A pencil-sized actuator needs a housing for its motor and driver board. Heights run up from the rear face; x is measured from the motor's axis.

- Motor: 10 mm across, from 1 to 25 mm; the next housing starts at 24 mm
- Board: 34 x 7 x 0.8 mm, from 1 to 35 mm, inner face at x 5.7; parts up to 1.2 mm high on its outer side, none near its long edges
- Motor and board go in together from the rear, with a 2.3 mm cable already soldered on; the cable leaves toward +x at 4.3 mm
- Neighbours at both ends: 15.6 x 12.6 mm, corners R1.8, centred at x 1.5
- Four M1.6 screws pass through on a 9.2 mm square round the axis and carry 100 N between them
- The motor loses about 2 W while gripping
- 500 a year

Since the cable is soldered on first, its outlet has to be open to the rear end. It is a 3.2 mm slot, and a rubber grommet slides in behind the cable.

The motor's bore is 10.05 mm, which leaves 1.3 mm of wall at the sides, and 1.0 mm under the outside grooves. Beside it runs a channel for the board's parts. The channel narrows to 6 mm, and a slot 0.9 x 7.2 mm holds the board's edges, about 0.5 mm on each side. The slot is too thin and too long for an end mill, so it is broached right through.

Four 1.8 mm holes pass the screws. Seven grooves, 0.3 mm deep, rib the outside and add about a sixth to its area.

The material is 6061 aluminium, which spreads the motor's heat. Apart from the slot the case is milled, with the channel met from both ends.

The model, in build123d:

```python
"""Motor case."""

from build123d import *

LEAD_IN = 0.3
MICRO_CLEAR = 1.8
CASE, CASE_RADIUS = (15.6, 12.6), 1.8
CASE_X, NOSE_X = 1.5, 1.1  # middles of the case and of the next housing's nose, from the motor's axis
MOTOR_CASE_LENGTH = 24
MOTOR_BORE = 10.05
RIB_GROOVES, RIB_PITCH, RIB_START, RIB_GROOVE = 7, 2, 9, (0.8, 0.3)
CHANNEL_X = (5.3, 8.5)
CHANNEL_WIDTH = 8.2
CHANNEL_NECK = 3.2
RAIL_GAP, BOARD_SLOT = 6, (0.9, 7.2)  # in the motor case the channel narrows, and the board's edges run in a slot
OUTLET_D = 3.2
TIE_PATTERN = (9.2, 9.2)
CAP_PATTERN = (9.4, 7.2)
DRIVER_BOARD = (34, 7, 0.8)
DRIVER_BOARD_X = 5.7
DRIVER_BOARD_Z = 1
CABLE_PADS = (3.3, 0)
OUTLET_Z = DRIVER_BOARD_Z + CABLE_PADS[0]
BOARD_SLOT_X = DRIVER_BOARD_X + DRIVER_BOARD[2] / 2
CASE_TOP = CASE_X + CASE[0] / 2
TIE_SCREWS, CAP_SCREWS = ([(at + i * x / 2, j * y / 2) for i in (-1, 1) for j in (-1, 1)] for at, (x, y) in ((0, TIE_PATTERN), (NOSE_X, CAP_PATTERN)))
OUTLET_PLACE = Location((CASE_TOP, 0, OUTLET_Z), (0, 90, 0))  # on the motor case
UP = (Align.CENTER, Align.CENTER, Align.MIN)
DOWN = (Align.CENTER, Align.CENTER, Align.MAX)


def seat(d, depth, lead_in=LEAD_IN):
    Hole(d / 2, depth)
    Cone(d / 2, d / 2 + lead_in, lead_in, align=DOWN, mode=Mode.SUBTRACT)


def case_section(inset=0):
    with BuildSketch() as sketch:
        with Locations((CASE_X, 0)):
            RectangleRounded(CASE[0] - 2 * inset, CASE[1] - 2 * inset, CASE_RADIUS - inset)
    return sketch.sketch


def motor_room(bore, width=CHANNEL_WIDTH):
    """The motor's bore, and the driver board's channel beside it."""
    middle = sum(CHANNEL_X) / 2
    with BuildSketch() as sketch:
        Circle(bore / 2)
        Rectangle(middle, CHANNEL_NECK, align=(Align.MIN, Align.CENTER))
        with Locations((middle, 0)):
            SlotOverall(width, CHANNEL_X[1] - CHANNEL_X[0], rotation=90)
    return sketch.sketch


def outlet_section(width):
    """Open to the motor case's rear end, so that the driver board slides in with its cable soldered on."""
    with BuildSketch() as sketch:
        Circle(width / 2)
        Rectangle(OUTLET_Z, width, align=(Align.MIN, Align.CENTER))
    return sketch.sketch


with BuildPart() as case:
    extrude(case_section(), MOTOR_CASE_LENGTH)
    groove = case_section() - case_section(RIB_GROOVE[1])
    with BuildSketch(*[Plane.XY.offset(RIB_START + k * RIB_PITCH) for k in range(RIB_GROOVES)]):
        add(groove)
    extrude(amount=RIB_GROOVE[0], mode=Mode.SUBTRACT)
    extrude(motor_room(MOTOR_BORE, RAIL_GAP), MOTOR_CASE_LENGTH, mode=Mode.SUBTRACT)
    with Locations((BOARD_SLOT_X, 0)):
        Box(*BOARD_SLOT, MOTOR_CASE_LENGTH, align=UP, mode=Mode.SUBTRACT)
    with Locations(Rot(180, 0, 0)):
        seat(MOTOR_BORE, MOTOR_CASE_LENGTH)
    with Locations(*TIE_SCREWS):
        Hole(MICRO_CLEAR / 2)
    extrude(OUTLET_PLACE * outlet_section(OUTLET_D), -OUTLET_D / 2, mode=Mode.SUBTRACT)

result = case.part
```
